- Turns the glass code disc of a servo motor's encoder at up to 4500 rpm. The track must run true within 0.005 mm.
- Datum: rear face of the rear bearing; forward is towards the motor.
- Bearings: two of 8 × 19 × 6 with a 1 mm shim between, bonded under preload. Their inner rings are 11.5 mm outside. A DIN 471 circlip for 8 mm shafts sits in front of them.
- Behind the datum is a fixed lip, 1.2 mm thick, with a 16 mm hole.
- Drive: a coupling disc whose rear face lies 15.2 forward. It has a cross slot 3.98 mm wide and 3 deep, which grips a 4 mm tenon without backlash, and needs 0.5 mm of end float.
- Code disc: 50 mm, bore 16.2, 1 thick, front face 3.3 behind the datum.
- Ring magnet for counting turns: 15 × 10 × 5, front face 7.8 behind, inside an 18 mm hole in a circuit board. Its field must reach sensors on that board.
- Up to 100 °C; 6,000 a year.

Everything that matters here is run-out, so the spindle is turned from bar. The face that carries the glass is cut with the journal held in the collet. 303 stainless cuts cleanly, does not rust in the bearings, and is only weakly magnetic, so it leaves the magnet's field to the sensors.

The journal is 7.98 mm, which leaves 0.02 for the bond. An 11 mm collar bears on the inner ring alone and passes through the lip's hole. Behind it a flange, 22 mm across and 1.5 thick, backs the glass, 0.6 mm clear of the lip.

The disc's seat is 16 mm in a 16.2 bore. That play lets the disc be shifted on the turning spindle until its track runs true, and then cemented. A 9.9 mm end carries the magnet.

At the front, two flats leave a tenon 4 mm wide and 3 long. Its tip stops 0.5 mm short of the slot's floor. The whole is 30.5 mm long.

The model, in build123d:

```python
"""Encoder spindle. Z runs rearward from the tenon's tip; the brief's datum, the rear bearing's rear face, is at z = 17.7."""

import math
from build123d import *

LEAD_IN = 0.5
FLANGE_T = 10
SEAL_RECESS_AT = 4
FRONT_BEARING, REAR_BEARING, SPINDLE_BEARING = (30, 62, 16, 40.4, 53), (20, 42, 12, 27, 35.4), (8, 19, 6, 11.5, 15.7)
FRONT_BEARING_AT, REAR_BEARING_AT, BEARING_FIT = 8, 127.5, 0.01
RETAINER_AT = FRONT_BEARING_AT + FRONT_BEARING[2]
FRAME_AT, FRAME_L = FLANGE_T, 117
BRACKET_AT = FRAME_AT + FRAME_L
BRAKE_SEAT = 17.5
STACK_AT = 40
SHEETS = 156
SHEET_T = 0.5
STACK_L = SHEETS * SHEET_T
CORE_OD = 38
BALANCE_T = 3
BALANCE_SEAT_D = 36
SHAFT_D = 24
SHAFT_OUT = 45
SHAFT_END_L = 40
SEAL_LAND_D = 25
COLLAR_D, SHOULDER_D, NECK_D, HUB_SEAT_D, CLIP_LAND = 35.6, 25, 19.7, 17, 1.4
HUB_CLIP = (16.2, 1.1, 1, 2.3, 3.8, 3.4, 1.7, 3.3)
SPINDLE_CLIP = (7.6, 0.9, 0.8, 1.5, 3.2, 2.4, 1.2, 1.8)
YOKE_AT = BRACKET_AT + BRAKE_SEAT
YOKE_L = 27
POLE_AT = YOKE_AT + YOKE_L
HUB_AT = POLE_AT + 0.5
HUB_L = 13
HUB_PLAY = 0.04
COUPLING_L = 8
COUPLING_FLOAT = 0.5
TENON_W = 4
TENON_L = 3
TENON_AT = HUB_AT + HUB_L + HUB_CLIP[1] + CLIP_LAND
SHAFT_END_AT, COUPLING_AT = TENON_AT + TENON_L, TENON_AT + COUPLING_FLOAT
SPINDLE_AT = COUPLING_AT + COUPLING_L + COUPLING_FLOAT - TENON_L
CODE_GAP = 0.3
CODE_DISC_T = 1
CODE_HUB_D = 16
CODE_FLANGE_D = 22
CODE_FLANGE_T = 1.5
SPINDLE_COLLAR_D = 11
SPINDLE_COLLAR_L = 1.8
SPINDLE_LAND = 0.8
BOND_GAP = 0.02
BEARING_SHIM_T = 1
SPINDLE_BEARING_AT = SPINDLE_AT + TENON_L + SPINDLE_LAND + SPINDLE_CLIP[1]
SPINDLE_SHOULDER_AT = SPINDLE_BEARING_AT + 2 * SPINDLE_BEARING[2] + BEARING_SHIM_T
CODE_DISC_AT = SPINDLE_SHOULDER_AT + SPINDLE_COLLAR_L + CODE_FLANGE_T
COUNT_MAGNET_ID = 10
COUNT_MAGNET_T = 5
DETECTOR_T = 2.2
GRATING_T = 1
BOARD_AT = CODE_DISC_AT + CODE_DISC_T + CODE_GAP + GRATING_T + DETECTOR_T


def half_section(*points):
    """A section of (radius, z) points, to be revolved about Z; a third number rounds that corner."""
    corners, radii = [p[:2] for p in points], [sum(p[2:]) for p in points]
    with BuildSketch(Plane.XZ) as section:
        with BuildLine():
            if any(radii):
                FilletPolyline(*corners, radius=radii, close=True)
            else:
                Polyline(*corners, close=True)
        make_face()
    return section.sketch


def groove_section(floor, z0, z1, reach=3):
    return half_section((floor, z0), (floor + reach, z0), (floor + reach, z1), (floor, z1))


SHAFT_STEPS = [(SHAFT_D - 0.01, SHAFT_END_L - SHAFT_OUT), (SEAL_LAND_D, SEAL_RECESS_AT), (FRONT_BEARING[0] + BEARING_FIT, RETAINER_AT), (COLLAR_D, STACK_AT - BALANCE_T), (BALANCE_SEAT_D, STACK_AT),
               (CORE_OD, STACK_AT + STACK_L), (BALANCE_SEAT_D, STACK_AT + STACK_L + BALANCE_T), (SHOULDER_D, REAR_BEARING_AT), (REAR_BEARING[0] + BEARING_FIT, REAR_BEARING_AT + REAR_BEARING[2] + LEAD_IN),
               (NECK_D, HUB_AT), (HUB_SEAT_D - HUB_PLAY, SHAFT_END_AT)]
SHAFT_EDGE = 0.3


def shaft_outline(steps=SHAFT_STEPS, start=-SHAFT_OUT):
    """(radius, z) from the tip to the rear end, with every outer corner broken."""
    points = []
    for k, (d, end) in enumerate(steps):
        r, before, after = d / 2, steps[k - 1][0] / 2 if k else 0, steps[k + 1][0] / 2 if k < len(steps) - 1 else 0
        rise, fall = min(SHAFT_EDGE if k else LEAD_IN, r - before), min(SHAFT_EDGE, r - after)
        points += [(r - rise, start), (r, start + rise)] if rise > 0 else [(r, start)]
        points += [(r, end - fall), (r - fall, end)] if fall > 0 else [(r, end)]
        start = end
    return [p for p, last in zip(points, [(0, 0), *points]) if math.dist(p, last) > 1e-6]


def tenon_flats(z, angle):
    """What is milled off a shaft's end to leave the coupling's tenon."""
    with BuildSketch(Plane.XY.offset(z)) as flats:
        Rectangle(NECK_D, NECK_D)
        Rectangle(TENON_W, NECK_D, rotation=angle, mode=Mode.SUBTRACT)
    return flats.sketch


SPINDLE_STEPS = [(d, end - SPINDLE_AT) for d, end in ((SPINDLE_BEARING[0] - BOND_GAP, SPINDLE_SHOULDER_AT), (SPINDLE_COLLAR_D, CODE_DISC_AT - CODE_FLANGE_T), (CODE_FLANGE_D, CODE_DISC_AT),
                                                      (CODE_HUB_D, BOARD_AT), (COUNT_MAGNET_ID - 0.1, BOARD_AT + COUNT_MAGNET_T))]
SPINDLE_L, SPINDLE_OUTLINE = SPINDLE_STEPS[-1][1], shaft_outline(SPINDLE_STEPS, 0)
SPINDLE_GROOVE = (SPINDLE_CLIP[0] / 2, TENON_L + SPINDLE_LAND, SPINDLE_BEARING_AT - SPINDLE_AT)

with BuildPart() as spindle:
    revolve(half_section((0, 0), *SPINDLE_OUTLINE, (0, SPINDLE_L)), Axis.Z)
    revolve(groove_section(*SPINDLE_GROOVE), Axis.Z, mode=Mode.SUBTRACT)
    extrude(tenon_flats(0, 90), amount=TENON_L, mode=Mode.SUBTRACT)

result = spindle.part
```
